A loaded pipe rack stands on a leg that drops out of its outer post and is pinned at the right height. The post is a box section, 78 mm square inside, with its lower end as datum and 835 mm of depth above it. It has seven 26 mm cross holes, the lowest 265 mm up and the rest at 65 mm steps, for one loose 25 mm pin, which sits in the lowest when the leg is raised. When raised, the leg's 12 mm thick foot has its underside 75 mm below the datum. It must drop by up to 390 mm in 65 mm steps. The greatest load is 88 kN straight down. Rain gets in from above. The fleet needs 48 a year.

The leg must slide in a 78 mm square hole after years of rust and paint, so I use 75 × 75 × 6 box section, with 1.5 mm a side. S355 is sawn, drilled, welded to its foot and painted.

Length is 800 mm. Fully dropped, 347 mm still lies in the post, and raised, it stays inside.

Two 26 mm cross holes, at 328 and 718 mm from the lower end, lie 390 mm apart. They put the lowest post hole in use at both ends of travel. At the steps between, the pin goes through the upper leg hole and whichever post hole it meets, so the leg needs no row of holes of its own.

The pin bears on two 6 mm walls: 88,000 / (2 × 6 × 25) = 293 N/mm², the highest stress here and below yield. The section left beside a hole carries about 70 N/mm². A 12 mm hole 25 mm from the foot drains the tube only down to the hole's lower edge: 25 − 6 = 19 mm of water stays on the foot and rusts the tube from inside. A hole through the foot is stopped by the mud that it stands on. So I centre a 20 mm cross hole on the tube's lower end. It leaves a half-round 10 mm high in two walls, open right down to the foot, and the water runs out over the foot. The hole is drilled before sawing, and serves two legs that are cut foot to foot. The weld to the foot stops at each side of the half-rounds and leaves them open.

The part in build123d (millimetres):

```python
"""Drop leg, lying along x. x = 0 is its lower end, which is 63 below the post's lower end when the leg is raised.

FOOT_Z and LEG_HOLES are heights above the skid's underside; the post's lower end is at 215 there.
"""

import math
from build123d import *

X = Vector(1, 0, 0)


def box(w, h, wall):
    return {"type": "box", "w": w, "h": h, "wall": wall, "r": 1.5 * wall}


def round_bar(d):
    return {"type": "round", "d": d}


DROP_LEG = box(75, 75, 6)
PLATE = 12
FOOT_Z = 140
LEG_HOLES = [480 + 65 * k for k in range(7)]
LEG_DROP = 390
LOCK_BAR = round_bar(25)
LOCK_HOLE = LOCK_BAR["d"] + 1


def draw_section(s):
    with BuildSketch() as section:
        if s["type"] == "box":
            RectangleRounded(s["w"], s["h"], s["r"])
            RectangleRounded(s["w"] - 2 * s["wall"], s["h"] - 2 * s["wall"], s["r"] - s["wall"], mode=Mode.SUBTRACT)
        elif s["type"] == "channel":
            Rectangle(s["w"], s["h"], align=(Align.CENTER, Align.MIN))
            with Locations((0, s["wall"])):
                Rectangle(s["w"] - 2 * s["wall"], s["h"], align=(Align.CENTER, Align.MIN), mode=Mode.SUBTRACT)
        elif s["type"] == "rect" and s["r"]:
            RectangleRounded(s["w"], s["h"], s["r"])
        elif s["type"] == "rect":
            Rectangle(s["w"], s["h"])
        else:
            Circle(s["d"] / 2)
            if s["type"] == "tube":
                Circle(s["d"] / 2 - s["wall"], mode=Mode.SUBTRACT)
    return section.sketch


DRAIN = (0, 20)  # half-rounds in the lower end, where rain runs out over the foot; the weld leaves them open
section = DROP_LEG
length = 800
start = 0
end = 0
across = [(LEG_HOLES[0] + drop - FOOT_Z - PLATE, LOCK_HOLE) for drop in (0, LEG_DROP)] + [DRAIN]
down = ()

spare = 2 * section.get("h", section.get("d"))
with BuildPart() as piece:
    extrude(Plane.YZ.offset(-spare * bool(start)) * draw_section(section), amount=length + spare * (bool(start) + bool(end)), dir=X)
    for x, way, lean in ((0, 1, start), (length, -1, end)):
        if lean:
            split(bisect_by=Plane((x, 0, 0), z_dir=(way, 0, -way * math.tan(math.radians(lean)))))
    for x, d, *offset in across:
        with Locations(Location((x, 0, sum(offset)), (90, 0, 0))):
            Cylinder(d / 2, 500, mode=Mode.SUBTRACT)
    for x, d, *offset in down:
        with Locations((x, sum(offset), 0)):
            Cylinder(d / 2, 500, mode=Mode.SUBTRACT)

result = piece.part
```
